Under each rotor of a spraying drone is a round pod with a motor controller in it. Design the closure for its open underside. Datum: the rotor's axis, with the hub toward -x.

- The pod's rim is 91 mm across. A neck 44 mm wide runs toward the hub and ends at a rubber bung, whose face is at x = -48.2. A gasket, 0.8 mm thick when squeezed, lies on the rim.
- The rim has four M3 threads on a 41.2 mm radius, at 45 degrees to x.
- A lamp with a 30 x 27 mm foot sits below at x = -33, with M3 screws at y = ±17.5. Its two 1.4 mm leads come through at x = -25.
- Two pods in six also carry a 0.12 kg spray rod, on a 30 mm flange with M3 screws at y = ±11.5. All six closures are to be the same.
- Inside, plugs and sockets hang to 4.8 mm above the closure's inner face.
- It helps to shed the controller's heat, and is hosed down daily.
- 1,800 a year.

Bosses, ribs and a shaped rim on 1,800 pieces a year make this a die casting. A380 also conducts heat out of the pod.

The lid is a 2.2 mm disc of the pod's 91 mm diameter, with a 44 mm wide tab that ends at x = -48.5, just against the bung. Four 3.4 mm holes take the lid screws.

A 2.2 mm wall is thin for M3 threads, so four bosses rise 3.5 mm inside, at the lamp's and the rod's screws. They give 5.7 mm of thread and stay 1.3 mm below the plugs and sockets. Every lid has the rod's two threaded holes, so one die serves all six pods; short screws blank them where no rod hangs.

Fifteen ribs, 1.2 mm high, stand on the outside in three groups, clear of the lamp and the rod's flange. They add cooling surface. Ribs and bosses are tapered to leave the die. A 6 mm hole passes the lamp's leads.

The part in CadQuery (millimetres):

```python
"""Base lid."""

import math
import cadquery as cq

CLEAR = {3: 3.4, 4: 4.5, 5: 5.5, 6: 6.6}
POD_R = 45.5
BASE_RIM = -8
TUBE_STOP = -49
NECK_W = 44
LID_T, LID_CHAMFER, LID_SCREW_R = 2.2, 1.3, 41.2
GASKET_GAP = 0.8
LID_BOSS_D, LID_BOSS_H = 7, 3.5
LID_RIBS = (-24, -12, 0, 12, 24)  # degrees
LAMP_X = -33
LAMP_SCREW_Y = 17.5
LAMP_HOLE_D = 6
LAMP_LEAD_X = 8
LID_TOP = BASE_RIM - GASKET_GAP
LID_Z = LID_TOP - LID_T
ROD_SCREW_Y = 11.5


def cos(a):
    return math.cos(math.radians(a))


def sin(a):
    return math.sin(math.radians(a))


def polar(r, a):
    return r * cos(a), r * sin(a)


def circle_of(r, count, start=0):
    return [polar(r, start + 360 / count * k) for k in range(count)]


LID_SCREWS = circle_of(LID_SCREW_R, 4, 45)
LAMP_SCREWS = [(LAMP_X, s * LAMP_SCREW_Y) for s in (1, -1)]
ROD_SCREWS = [(0, s * ROD_SCREW_Y) for s in (1, -1)]
LAMP_HOLE = (LAMP_X + LAMP_LEAD_X, 0)
LID_END = TUBE_STOP + 0.5


def lid_casting():
    disc = (
        cq.Workplane("XZ")
        .polyline([
            (0, LID_Z),
            (POD_R - LID_CHAMFER, LID_Z),
            (POD_R - 0.05, LID_Z + LID_CHAMFER),
            (POD_R, LID_TOP),
            (0, LID_TOP),
        ])
        .close()
        .revolve(360, (0, 0), (0, 1))
    )
    neck = (
        cq.Workplane("XY", origin=(LID_END + 20 / 2, 0, LID_TOP))
        .placeSketch(cq.Sketch().rect(20, NECK_W).vertices().fillet(2))
        .extrude(-LID_T, taper=4)
    )
    bosses = (
        cq.Workplane("XY", origin=(0, 0, LID_TOP))
        .pushPoints(LAMP_SCREWS + ROD_SCREWS)
        .circle(LID_BOSS_D / 2)
        .extrude(LID_BOSS_H, taper=5)
    )
    lid = disc.union(neck).union(bosses)
    for turn in (0, 90, 270):  # cooling ribs
        ribs = (
            cq.Workplane("XY", origin=(0, 0, LID_Z))
            .polarArray(30, LID_RIBS[0] + turn, LID_RIBS[-1] - LID_RIBS[0], len(LID_RIBS))
            .slot2D(18, 2.4)
            .extrude(-1.2, taper=10)
        )
        lid = lid.union(ribs)
    return lid


result = (
    lid_casting()
    .copyWorkplane(cq.Workplane("XY"))
    .pushPoints(LID_SCREWS)
    .hole(CLEAR[3])
    .copyWorkplane(cq.Workplane("XY"))
    .pushPoints([LAMP_HOLE])
    .hole(LAMP_HOLE_D)
    .copyWorkplane(cq.Workplane("XY"))
    .pushPoints(LAMP_SCREWS + ROD_SCREWS)
    .hole(3)
)
```
